Needed: the driving gear between a servo motor and the large gear of a robot's turning axis, 300 a year.

- Motor shaft: Ø19, 35 mm long from the motor's flange, with a 6 mm parallel key and an M5 thread in its end. A collar on the shaft ends 4 mm from the flange.
- Mating gear: 81 teeth, module 2, 20° pressure angle, thinned by 0.04 mm. Its teeth lie 20 to 36 mm from the flange, and its axis 103 mm from the shaft's.
- Total backlash: 0.08 mm.
- Torque: 3.8 N m continuous, 11.5 N m peak, reversing, at 3,000 rpm, in grease.
- A plate and screw on the shaft's end must be able to clamp the gear against the collar.
- Room: a Ø54 bore, 52 mm deep from the flange.

A centre distance of 103 mm at module 2 leaves 22 teeth, 48 mm over the tips, which clears the Ø54 bore by 3 mm. The teeth are 20 mm wide and overlap the mating gear by 2 mm at each end, so axial tolerances cost no contact. They are thinned by 0.04 mm for the other half of the backlash.

At peak the tooth force is 11.5 / 0.022 = 523 N, or about 50 MPa at the root over 16 mm of contact. 42CrMo4, bought quenched and tempered, carries that without later hardening. Hobbing comes last, so no heat moves the teeth.

A Ø34 hub, 14 mm long, reaches back to the collar. It is smaller than the 39 mm root circle, so the hob runs out freely. The whole gear is 34 mm long and ends 3 mm beyond the shaft; an end plate therefore clamps the gear and not the shaft. The keyway is broached.

CAD program (CadQuery, mm):

```python
"""Pinion. z = 0 is the hub's end on the shaft's collar, 4 mm from the motor's flange, and z runs away from the motor."""

import math
import cadquery as cq

LEAD = 0.5  # lead-in chamfer
J1_SHAFT = 19
KEY_W, KEY_TOP = 6, 12.3  # DIN 6885 keyway in a 19 bore
MODULE = 2
PINION_TEETH = 22
BACKLASH = 0.04
PINION_L = 34
PINION_FACE = 20
PINION_HUB = 34


def polar(r, angle):
    return r * math.cos(math.radians(angle)), r * math.sin(math.radians(angle))


def gear_outline(module, teeth, backlash=0):
    """Involute teeth of 20 degrees, the first on +x."""
    pitch = module * teeth / 2
    base, tip, root = pitch * math.cos(math.radians(20)), pitch + module, pitch - 1.25 * module

    def involute(r):
        angle = math.acos(min(base / r, 1))
        return math.degrees(math.tan(angle) - angle)

    half = 90 / teeth - math.degrees(backlash / pitch / 2) + involute(pitch)
    middle = (base + tip) / 2
    foot, flank, crest = [half - involute(r) for r in (base, middle, tip)]

    outline = cq.Workplane("XY").moveTo(*polar(root, -foot))
    for k in range(teeth):
        a = 360 * k / teeth
        outline = (
            outline.lineTo(*polar(base, a - foot))
            .threePointArc(polar(middle, a - flank), polar(tip, a - crest))
            .threePointArc(polar(tip, a), polar(tip, a + crest))
            .threePointArc(polar(middle, a + flank), polar(base, a + foot))
            .lineTo(*polar(root, a + foot))
            .threePointArc(polar(root, a + 180 / teeth), polar(root, a + 360 / teeth - foot))
        )
    return outline.close()


hub = PINION_HUB / 2
tip = MODULE * (PINION_TEETH + 2) / 2 + 0.01  # just clear of the tooth tips
bore = J1_SHAFT / 2
shoulder = PINION_L - PINION_FACE

# The turned blank, as (radius, level)
blank = (
    cq.Workplane("XZ")
    .polyline(
        [
            (hub - LEAD, 0),
            (hub, LEAD),
            (hub, shoulder),
            (tip - LEAD, shoulder),
            (tip, shoulder + LEAD),
            (tip, PINION_L - LEAD),
            (tip - LEAD, PINION_L),
            (bore + LEAD, PINION_L),
            (bore, PINION_L - LEAD),
            (bore, LEAD),
            (bore + LEAD, 0),
        ]
    )
    .close()
    .revolve(360, (0, 0, 0), (0, 1, 0))
)
keyway = cq.Workplane("XY").box(KEY_TOP, KEY_W, PINION_L, centered=(False, True, False))

pinion = gear_outline(MODULE, PINION_TEETH, BACKLASH).extrude(PINION_L).intersect(blank).cut(keyway)

result = pinion
```
